- One of two equal discs that give a reducer its 39:1 stage; the second is fitted half a turn round.
- Rolls inside forty fixed pins, 5.998 mm thick, on a 143 mm circle, driven by an eccentric of 1.3 mm throw.
- Caged rollers, 77 mm across, run directly in its bore.
- Six sleeves, 17 mm outside, take its turn from a 109 mm circle. With the throw toward a fixed pin, the first sleeve lies 6° back from that pin.
- Six 16.5 mm posts pass through on the same circle, midway between the sleeves.
- Room along the axis: 11.1 mm.
- Torque 206 Nm, 618 Nm briefly.
- Backlash is critical. 800 a year.

A 39:1 step against forty pins means 39 lobes, each flank the path of a pin as the disc rolls. The disc is 11 mm thick, 0.05 mm clear on each side.

The sleeve holes are 17 + 2 × 1.3 = 19.6 mm, so a sleeve touches all the way round the orbit. The post holes are 20 mm: 1.75 mm of room less the throw leaves 0.45 mm. Neighbouring holes keep 8.4 mm of steel between them, but under 3 mm is left out to the lobe roots.

Rollers, pins and sleeves all run on the disc itself, so it is 100Cr6, hardened through. Lobes and holes are milled in one set-up while it is soft. Afterwards the flanks and sleeve holes are ground from the finished bore. The roots are relieved, which lets a flat grinding wheel run out there; they carry no load.

The model, in FreeCAD:

```python
"""Cycloid disc."""

import math
import FreeCAD as App
import Part
from FreeCAD import Vector

SMALL_EDGE = 0.3
DISC_BORE = 77
RING_PINS, RING_CIRCLE, RING_PIN_D = 40, 143, 6
LOBES = RING_PINS - 1
THROW = 1.3
SHORTENING = 2 * RING_PINS * THROW / RING_CIRCLE
FLANK_FOOT = math.degrees(math.acos((1 + RING_PINS * SHORTENING ** 2) / (SHORTENING * (1 + RING_PINS))))  # of crank, from a root
RUN_OUT = 1.1  # a flat wheel grinds the flanks and runs out in the roots, which are relieved and clear the pins
DISC_T = 11
TORQUE_PINS = 6
PIN_CIRCLE = 109
PIN_ANGLE = -6  # of the first sleeve from +x, where the throw points at a fixed pin
SCREW_ANGLE = 180 / TORQUE_PINS  # from a sleeve to the next post
SLEEVE_D = 17
PILLAR_HOLE_D = 20
DRIVE_HOLE_D = SLEEVE_D + 2 * THROW


def polar(radius, angle):
    return Vector(radius * math.cos(math.radians(angle)), radius * math.sin(math.radians(angle)), 0)


def on_circle(diameter, angles):
    return [polar(diameter / 2, angle) for angle in angles]


def evenly(count, first=0):
    return [first + 360 * k / count for k in range(count)]


DRIVE_HOLE_PLACES = on_circle(PIN_CIRCLE, evenly(TORQUE_PINS, PIN_ANGLE))
PILLAR_HOLE_PLACES = on_circle(PIN_CIRCLE, evenly(TORQUE_PINS, PIN_ANGLE + SCREW_ANGLE))


def flank_point(phase, stock=0):
    """Where a ring pin touches the disc, stock further out. phase: degrees of crank, 0 in the root on +x, 360 in the next."""
    angle = phase / LOBES
    centre = polar(RING_CIRCLE / 2, angle) - polar(THROW, RING_PINS * angle)
    normal = polar(RING_CIRCLE / 2, angle) - polar(RING_PINS * THROW, RING_PINS * angle)
    return centre + normal.normalize() * (stock - RING_PIN_D / 2)


def flank_phases(steps):
    """Phases over one lobe, from foot to foot."""
    return [FLANK_FOOT + (360 - 2 * FLANK_FOOT) * k / steps for k in range(steps + 1)]


def root_point(stock=0):
    """Where the straight run-out under a flank's foot meets the root's arc, stock further out."""
    normal = flank_point(FLANK_FOOT, 1) - flank_point(FLANK_FOOT)
    return flank_point(FLANK_FOOT, stock) + App.Rotation(Vector(0, 0, 1), -90).multVec(normal) * RUN_OUT


def mirrored(point):
    return Vector(point.x, -point.y, 0)


def wheel_face(tooth, count, first=0):
    """The face inside one tooth's edges, patterned round z."""
    return Part.Face(Part.Wire([edge.rotated(Vector(0, 0, 0), Vector(0, 0, 1), angle)
                                for angle in evenly(count, first) for edge in tooth]))


def holes(diameter, places):
    return [Part.makeCylinder(diameter / 2, DISC_T + 2, place - Vector(0, 0, 1)) for place in places]


foot, root = flank_point(FLANK_FOOT), root_point()
tangent = mirrored(root - foot).normalize()
root_middle = Vector(root.x + root.y * tangent.x / (1 + tangent.y), 0, 0)  # of the arc tangent to both run-outs
flank = Part.BSplineCurve()
flank.interpolate([flank_point(phase) for phase in flank_phases(48)])
lobe = [
    Part.LineSegment(mirrored(foot), mirrored(root)).toShape(),
    Part.Arc(mirrored(root), root_middle, root).toShape(),
    Part.LineSegment(root, foot).toShape(),
    flank.toShape(),
]

disc = wheel_face(lobe, LOBES).extrude(Vector(0, 0, DISC_T))
disc = disc.cut(holes(DISC_BORE, [Vector(0, 0, 0)]) + holes(DRIVE_HOLE_D, DRIVE_HOLE_PLACES))
disc = disc.makeChamfer(SMALL_EDGE, [edge for edge in disc.Edges
                                     if isinstance(edge.Curve, Part.Circle) and len(edge.Vertexes) == 1])
disc = disc.cut(holes(PILLAR_HOLE_D, PILLAR_HOLE_PLACES))

result = disc
Part.show(result)
```
